The wire feeder on our welding cart needs a front plate. It joins the two side plates and steadies the upright middle wall that carries the wire drive.

Seen from the front, x counts from the middle and z from the feeder's underside. The side plates' inner faces are at x = ±100. Their front edges are folded inward with a 2 mm inside radius and reach to x = ±84, and your plate is welded behind these folds. The middle wall is 3 mm thick, at x = 8 to 11, and 172 mm high where it meets your plate.

The torch connector, 42 mm across, comes out forward at x = 62, z = 105, and is screwed on by hand. Its hose can pull sideways with about 100 N. We build 150 a year; the frame is coated after welding.

A flat 2 mm S235 plate, laser cut, is enough. A 100 N pull at 105 mm height is 10.5 N m, and over the 172 mm weld to the middle wall that is only about 60 N, taken in the plate's own plane.

The plate is 194 mm wide. Its edges at x = ±97 clear the folds' inside radius, which ends at ±98, and lap the folds by 13 mm for welding.

The outline is an L. On the left it rises to 172 mm, as high as the middle wall, and runs on to x = 24 so that the wall meets it well inside its edge. Right of that it stops at z = 62. This leaves the connector 17 mm on its left and 22 mm below, with open space above. On its right the side plate's fold stands only 1 mm away, so a hand has to grip it from above, below and the left. The plate also has two holes, of 26 and 15 mm. The nearer one ends 21 mm left of the middle wall, so the weld there runs unbroken. Even a 6 mm hole at x = 8 would reach from x = 5 to 11 and so lie across the wall's front edge, which would half close it, and it would break the weld.

CAD program (CadQuery, mm):

```python
"""Feeder front, drawn flat as seen from the front: y here is the height above the feeder's underside, and z runs forward from the plate's rear face."""

import cadquery as cq

FEEDER_W = 204
FEEDER_T = 2
SPINE_X = 8

w = FEEDER_W / 2 - 5

result = (
    cq.Workplane("XY")
    .polyline([(-w, 0), (w, 0), (w, 62), (SPINE_X + 16, 62), (SPINE_X + 16, 172), (-w, 172)])
    .close()
    .moveTo(-66, 72)
    .circle(15 / 2)
    .moveTo(-26, 72)  # clear of the middle wall's weld
    .circle(26 / 2)
    .extrude(FEEDER_T)
    .edges(cq.selectors.NearestToPointSelector((SPINE_X + 16, 62, FEEDER_T / 2)))
    .fillet(12)
    .edges(cq.selectors.NearestToPointSelector((SPINE_X + 16, 172, FEEDER_T / 2)))
    .fillet(6)
)
```
